- Purpose: the hand lever that raises and lowers a platform, many times a day.
- Datum: the axis of the shaft it turns. The lever lies level at rest and swings up 45 degrees.
- A hub on the shaft offers a 10 mm round socket. Its mouth is 22 mm from the datum, and the shaft's surface closes it 16 mm further in. A 4 mm hole for a cross pin runs upright through hub and socket, 15 mm from the datum.
- From 29 to 55 mm the lever passes through a guard with a slot 12 mm wide. The slot's ends stop it; the lower end lies 5.5 mm below the shaft's axis.
- Moment at the shaft: 6 N m. The hand should need no more than 40 N.
- Bare hands and gloves, wiped with solvent.
- 120 a year.

Six newton metres at 40 N ask for at least 150 mm from shaft to hand. The lever ends 171 mm from the axis, and the hand presses at 160 mm, where the grip reaches its full width, which takes 38 N.

The guard sets the shank: 11 mm round meets the lower stop when level and has 0.5 mm each side in the slot. Toward the end it swells to 14 mm with a 4 mm rounding, so the hand finds it without looking.

A 10 mm spigot, 14 mm long, sits in the socket, and a 4 mm cross pin holds it. If the section at the pin hole took the whole 5.8 N m of a 40 N pull, it would see about 145 MPa, which stainless 420 bears even unhardened. The steel needs no coating that hands would wear off. The lever is turned between chuck and centre, then cross-drilled.

CAD program (build123d, mm):

```python
"""Lever. The origin is the middle of the socket's mouth, 22 mm from the shaft's axis; z runs out along the lever, and y points down when it lies level."""

from collections import namedtuple
from build123d import *

RIGHT = (1, 0, 0)
BACK = (0, 1, 0)
UP = (0, 0, 1)


class Span(namedtuple("Span", "lo hi")):
    mid = property(lambda self: (self.lo + self.hi) / 2)
    size = property(lambda self: self.hi - self.lo)


Room = namedtuple("Room", "x y z")


def room(x0, x1, y0, y1, z0, z1):
    """An upright box by its faces."""
    return Room(*(Span(*sorted(pair)) for pair in ((x0, x1), (y0, y1), (z0, z1))))


def facing(at, way, x_way=None):
    """A frame at a point, its z axis along way."""
    return Plane(origin=at, z_dir=way, x_dir=x_way or (BACK if abs(Vector(way).X) > 0.99 else RIGHT if abs(Vector(way).X) < 1e-6 else UP)).location


cross_pin = (4, 20)
lever_y, lever_d, lever_reach, lever_grip, lever_spigot = -59, 11, 171, (14, 22), (10, 14)
lever_hub = room(-22, 10, lever_y - 11, lever_y + 11, -10, 10)


def turned(*profile, mode=Mode.ADD):
    """A profile of (diameter, z), revolved about z."""
    with BuildSketch(Plane.XZ) as half:
        Polygon(*[(d / 2, z) for d, z in profile], align=None)
    revolve(half.sketch, Axis.Z, mode=mode)


def boss(d, z0, z1, *frames, mode=Mode.ADD):
    """A cylinder along the z axis of each frame."""
    with Locations(*[at * Pos(0, 0, (z0 + z1) / 2) for at in frames or [Location()]]):
        Cylinder(d / 2, abs(z1 - z0), mode=mode)


def bore(d, z0, z1, *frames):
    boss(d, z0, z1, *frames, mode=Mode.SUBTRACT)


(socket, depth), (grip_d, grip), length = lever_spigot, lever_grip, lever_reach + lever_hub.x.lo
with BuildPart() as lever:
    turned((0, -depth), (socket - 1, -depth), (socket - 0.02, 0.5 - depth), (socket - 0.02, 0), (lever_d, 0), (lever_d, length - 2 * grip), (grip_d, length - grip / 2), (grip_d, length), (0, length))
    fillet(lever.edges().filter_by(GeomType.CIRCLE).sort_by(Axis.Z)[-1], 4)
    bore(cross_pin[0], -socket, socket, facing((0, 0, -depth / 2), BACK))

result = lever.part
```
